- Seals the holes where a robot's arm is fixed through its torso wall, and keeps the joint tight if the plastic creeps.
- Datum: centre of the clamp's face; long side upright.
- It lies between the wall's inside, which is gently curved, and a clamp of 28 × 68 with corners of radius 4. When the screws are tight, the two are 4 apart.
- Two round bosses, 14 across, pass through, about 29 apart along the long side. Halfway through the gap, the upper one's axis is about 13.5 above the datum and 1 toward the robot's back, the lower one's about 15.7 below and 2 toward its front. They rise inward at about 45° to the wall's normal, each in an upright plane of its own.
- Condensation, wash water, 5 to 40 °C.
- Each robot has one at either shoulder: 40 a year.

With the gap fixed at 4 mm, the free thickness sets the squeeze. A 5 mm sheet is pressed by 20%, enough to seal and to go on pulling the arm to the wall as the plastic settles. EPDM stands water and ageing, and is soft enough to be cut flat and follow the curved wall.

The outline copies the clamp, 28 × 68 mm, so all of it is pressed. The bosses cross at a slant, so round holes won't do. At 45° a 14 mm boss cuts the sheet in an oval 20 mm long, and drifts another 4 to 5 mm through its thickness. Each opening is therefore a slot 25 mm long and 15 mm wide. About 4 mm of rubber remains between the slots, and at least that round them.

Laser cutting from sheet needs no die for forty pieces.

CAD program (build123d, mm):

```python
"""Arm gasket."""

import math
from functools import cache
from build123d import *

def polar(radius, angle):
    return radius * math.cos(math.radians(angle)), radius * math.sin(math.radians(angle))


DECK_Z, DECK_T = 181, 4
DECK_TOP = DECK_Z + DECK_T
GAP = 100
PLATE_Z, PLATE_T = DECK_TOP + GAP, 4
PLATE_TOP = PLATE_Z + PLATE_T
BODY_Y = 15
PAN_H = 27
SOLE_Z = PLATE_TOP + PAN_H
SOLE_T = 6
WALL = 4
TORSO_Z, NECK_Z, NECK_Y = SOLE_Z + SOLE_T, 775, 48
LEAN = (NECK_Y - BODY_Y) / (NECK_Z - TORSO_Z)
TORSO_SIZES = [  # height, half width, half depth, fullness
    (275, 213, 162, 3.2), (318, 212, 162, 3.0), (355, 211, 167, 2.6), (392, 214, 175, 2.3), (435, 217, 181, 2.2), (480, 211, 178, 2.2),
    (530, 192, 165, 2.2), (590, 162, 143, 2.2), (660, 129, 116, 2.2), (715, 109, 99, 2.2), (775, 93, 86, 2.2), (800, 89, 83, 2.2)]
TORSO_ROWS = [(z, half, BODY_Y + LEAN * (z - TORSO_Z) - deep, BODY_Y + LEAN * (z - TORSO_Z) + deep, n, n) for z, half, deep, n in TORSO_SIZES]
ARM_BOLTS = ((51, 732), (54, 704))
ARM_RISE = 27
ARM_CLAMP = (28, 68, 23)
ARM_CLAMP_CORNER = 4
ARM_CLAMP_UP = 7
ARM_GASKET_T, ARM_GASKET_FITTED, ARM_GASKET_SLOT = 5, 4, (25, 15)  # rubber, squeezed 20%: it seals the holes and keeps the arm drawn to the wall


def fair(rows, count):
    """That many rows at even steps on a smooth curve through the given ones."""
    steps = [math.dist(a[:4], b[:4]) ** 0.75 for a, b in zip(rows, rows[1:])]
    rates = [[(v - u) / h for u, v in zip(a, b)] for a, b, h in zip(rows, rows[1:], steps)]
    slopes = [rates[0], *([(p * k + q * h) / (h + k) for p, q in zip(a, b)] for a, b, h, k in zip(rates, rates[1:], steps, steps[1:])), rates[-1]]
    out = []
    for i in range(count):
        s, k = i * sum(steps) / (count - 1), 0
        while k < len(steps) - 1 and s > steps[k]:
            s, k = s - steps[k], k + 1
        t, h = s / steps[k], steps[k]
        out.append([(1 + 2 * t) * (1 - t) ** 2 * a + t * (1 - t) ** 2 * h * p + t * t * (3 - 2 * t) * b + t * t * (t - 1) * h * q
            for a, b, p, q in zip(rows[k], rows[k + 1], slopes[k], slopes[k + 1])])
    return out


def oval(z, half, y0, y1, below, above, around):
    """Points round one row: fullness 2 is an ellipse, 3 a well-filled oval."""
    points = []
    for k in range(around):
        c, s = polar(1, 360 * k / around - 90)
        n = above if s > 0 else below
        r = (abs(c) ** n + abs(s) ** n) ** (1 / n)
        points.append(Vector(half * c / r, (y0 + y1) / 2 + (y1 - y0) / 2 * s / r, z))
    return points


def closed(points):
    return Wire([Edge.make_spline(points, periodic=True, parameters=list(range(len(points) + 1)))])


def lofted(rows, inset=0, count=20, around=32):
    """The loft along z through the rows, or the surface that lies inset inside it."""
    rings, wires = [oval(*row, around) for row in fair(rows, count)], []
    for i, ring in enumerate(rings):
        before, after = rings[max(i - 1, 0)], rings[min(i + 1, count - 1)]
        points = [p - (ring[(k + 1) % around] - ring[k - 1]).cross(after[k] - before[k]).normalized() * inset for k, p in enumerate(ring)]
        if i in (0, count - 1):
            points = [Vector(p.X, p.Y, sum(q.Z for q in points) / around) for p in points]
        wires.append(closed(points))
    return Solid.make_loft(wires)


@cache
def belly(inset=0):
    return lofted(TORSO_ROWS, inset)


def seat(body, start, way):
    """The frame on the skin where a line from start meets it, with z pointing out and x level."""
    point, normal = min(body.faces().sort_by(SortBy.AREA)[-1].find_intersection_points(Axis(start, way)), key=lambda hit: (hit[0] - Vector(start)).length)
    return Plane(point, x_dir=Vector(0, 0, 1).cross(normal), z_dir=normal).location


ARM_SEATS = [Plane(seat(belly(), (side * 300, y, z), (-side, 0, 0)).position, z_dir=Vector(-side, 0, 0).rotate(Axis.Y, side * ARM_RISE)).location
             for side in (1, -1) for y, z in ARM_BOLTS]  # z points in and up
ARM_CLAMP_SEATS = [seat(belly(), (side * 300, *[(a + b) / 2 for a, b in zip(*ARM_BOLTS)]), (-side, 0, 0)) * Pos(0, ARM_CLAMP_UP) for side in (1, -1)]
ARM_GASKETS = [at * Pos(0, 0, -WALL - ARM_GASKET_FITTED / 2) * Rot(0, turn, 0) * Pos(0, 0, -ARM_GASKET_T / 2) for at, turn in zip(ARM_CLAMP_SEATS, (0, 180))]

middle = Plane(ARM_GASKETS[0]).offset(ARM_GASKET_T / 2)
bosses = [middle.to_local_coords(middle.intersect(frame.z_axis)) for frame in ARM_SEATS[:2]]
with BuildPart() as gasket:  # drawn flat, though it bends to the wall
    with BuildSketch():
        RectangleRounded(*ARM_CLAMP[:2], ARM_CLAMP_CORNER)
        with Locations(*[(boss.X, boss.Y) for boss in bosses]):
            SlotOverall(*ARM_GASKET_SLOT, rotation=90, mode=Mode.SUBTRACT)
    extrude(amount=ARM_GASKET_T)

result = gasket.part
```
